The last turning piece of a welding robot carries the torch and lets a 38 mm hose pass through its middle. Measured along its axis from the wrist centre, the torch seats at 100 mm on a 62 mm pilot with eight M4 on 56 mm and a 4 mm pin. A 60 x 76 x 8 mm crossed roller bearing sits from 72 to 80, held by an M58 x 1 nut, 9 long, behind it. Lip seals run on 64 mm ahead of the bearing and on 55 mm behind 44. A fixed plastic bush ends at 35, and the piece must stay clear of it. A 56 mm bore gear wheel, 7 wide, starts at 44; behind the nut a loose gear half turns on 56.8 mm, and a spring that bears on a 3 mm key twists it with 5 N m. Drive torque is 13 N m lasting and 22 peak, and the payload is 10 kg. Yearly need: 3,000.

The hose wants the widest bore that the bearing allows. I take 50 mm, which leaves walls of only 1.7 to 7 mm, so the piece is 42CrMo4, turned from tube.

The seats grow from 55 mm at the rear through 56, 56.8 and M58 to 60 at the bearing. Bearing, nut, loose gear half and wheel can then all slide on from the rear, in that order, and the step to 64 mm stops the bearing.

The wheel's key is just 2 mm wide because its seat cuts 1.2 mm into a 3 mm wall. At 22 N m, with the spring's 5 N m on top, the force there is 27 / 0.028 = 960 N, shared with a light press fit. The spring's key sits in its own seat further forward.

All seats, both seal lands and the torch pilot are ground in one holding, so they share one axis. The piece is then blackened.

An edge broken by only 0.3 mm can cut or fold a seal's lip as it slides on, so each seal land begins with a taper whose corners are rounded. The rear one is 0.8 mm deep and 1.5 mm long. It ends at 37 mm, short of the lip at 38, and leaves 1.7 mm of wall at the rear end, where only the seal bears. The front one falls 1 mm over a length of 2 mm, right down to the torch pilot, because a shallower one would leave a small step for the lip to catch on.

The model, in CadQuery:

```python
"""Tool flange."""

import math
import cadquery as cq

FLANGE_AHEAD = 100
LEAD_IN = 0.3
SLIP = 0.04
PRESS = 0.02
GRIP = 0.008
KEY_DEPTH = {2: 1.2, 3: 1.8}  # DIN 6885: in the shaft
BORE = 50
NUT = 58
FLANGE_CIRCLE = 56
WHEEL_SEAT = 56
SPRING_LAND = 56.8
BUSH_END = 35  # front end of the fixed plastic bush behind this piece, from the wrist centre
J6_FACE = (44, 51)
J6_SEAT = (72, 80)
FLANGE_THREAD = (63, 70)  # then its relief
FLANGE_GROUND = (55, WHEEL_SEAT + 2 * PRESS, SPRING_LAND - SLIP, 60 + GRIP, 64, 62 - SLIP)
WHEEL_KEY, SPRING_KEY = (WHEEL_SEAT, 2, 6, sum(J6_FACE) / 2), (SPRING_LAND, 3, 8, 58.9)
# The seals' lips climb onto their lands over these tapers, given by their (r, z) corners. The front one falls to the torch pilot, so that no step is left.
REAR_TAPER = [(FLANGE_GROUND[0] / 2 - 0.8, BUSH_END + 0.5), (FLANGE_GROUND[0] / 2, BUSH_END + 2)]
FRONT_TAPER = [(FLANGE_GROUND[4] / 2, FLANGE_AHEAD - 10), (FLANGE_GROUND[5] / 2, FLANGE_AHEAD - 8)]


def spun(points):
    return cq.Workplane("XZ").polyline(points).close().revolve(360, (0, 0), (0, 1))


def keyseat(d, width, length, middle):
    seat = cq.Plane(origin=(d / 2 - KEY_DEPTH[width], 0, middle), xDir=(0, 0, 1), normal=(1, 0, 0))
    return cq.Workplane(seat).slot2D(length, width).extrude(width)


rear, wheel, spring, bearing, collar, pilot = [d / 2 for d in FLANGE_GROUND]
bore, nut, relief = BORE / 2, NUT / 2, 56.5 / 2
back = BUSH_END + 0.5

# Half section, with the lead-in chamfers; low steps get smaller ones
section = [
    (bore + LEAD_IN, back),
    *REAR_TAPER,
    (rear, J6_FACE[0]),
    (wheel - 0.156, J6_FACE[0]),
    (wheel, J6_FACE[0] + 0.156),
    (wheel, J6_FACE[1]),
    (spring, J6_FACE[1]),
    (spring, FLANGE_THREAD[0]),
    (nut - 0.186, FLANGE_THREAD[0]),
    (nut, FLANGE_THREAD[0] + 0.186),
    (nut, FLANGE_THREAD[1] - 0.225),
    (nut - 0.225, FLANGE_THREAD[1]),
    (relief, FLANGE_THREAD[1]),
    (relief, J6_SEAT[0]),
    (bearing - LEAD_IN, J6_SEAT[0]),
    (bearing, J6_SEAT[0] + LEAD_IN),
    (bearing, J6_SEAT[1]),
    (collar - LEAD_IN, J6_SEAT[1]),
    (collar, J6_SEAT[1] + LEAD_IN),
    *FRONT_TAPER,
    (pilot, FLANGE_AHEAD - LEAD_IN),
    (pilot - LEAD_IN, FLANGE_AHEAD),
    (bore + LEAD_IN, FLANGE_AHEAD),
    (bore, FLANGE_AHEAD - LEAD_IN),
    (bore, back + LEAD_IN),
]

flange = (
    spun(section)
    .edges("%CIRCLE")
    .filter(lambda e: any(math.dist((e.radius(), e.Center().z), corner) < 0.001 for corner in REAR_TAPER + FRONT_TAPER))
    .fillet(0.5)
)

flange = flange.cut(keyseat(*WHEEL_KEY)).cut(keyseat(*SPRING_KEY))

# Tool screws: M4, 7 deep, with the tap drill going on below the thread
point = math.tan(math.radians(20))
tap = spun([(0, 0.01), (2, 0.01), (2, -7), (1.65, -7), (1.65, -8.75), (0, -8.75 - 1.65 * point)]).val()
screws = (
    cq.Workplane("XY", origin=(0, 0, FLANGE_AHEAD))
    .polarArray(FLANGE_CIRCLE / 2, 22.5, 360, 8)
    .eachpoint(lambda loc: tap.moved(loc), True)
)
flange = flange.cut(screws)

# Tool dowel: reamed 4, 6 deep
dowel = spun([(0, 0.01), (2, 0.01), (2, -6), (1.9, -6), (1.9, -7), (0, -7 - 2 * point)])
flange = flange.cut(dowel.translate((0, FLANGE_CIRCLE / 2, FLANGE_AHEAD)))

result = flange
```
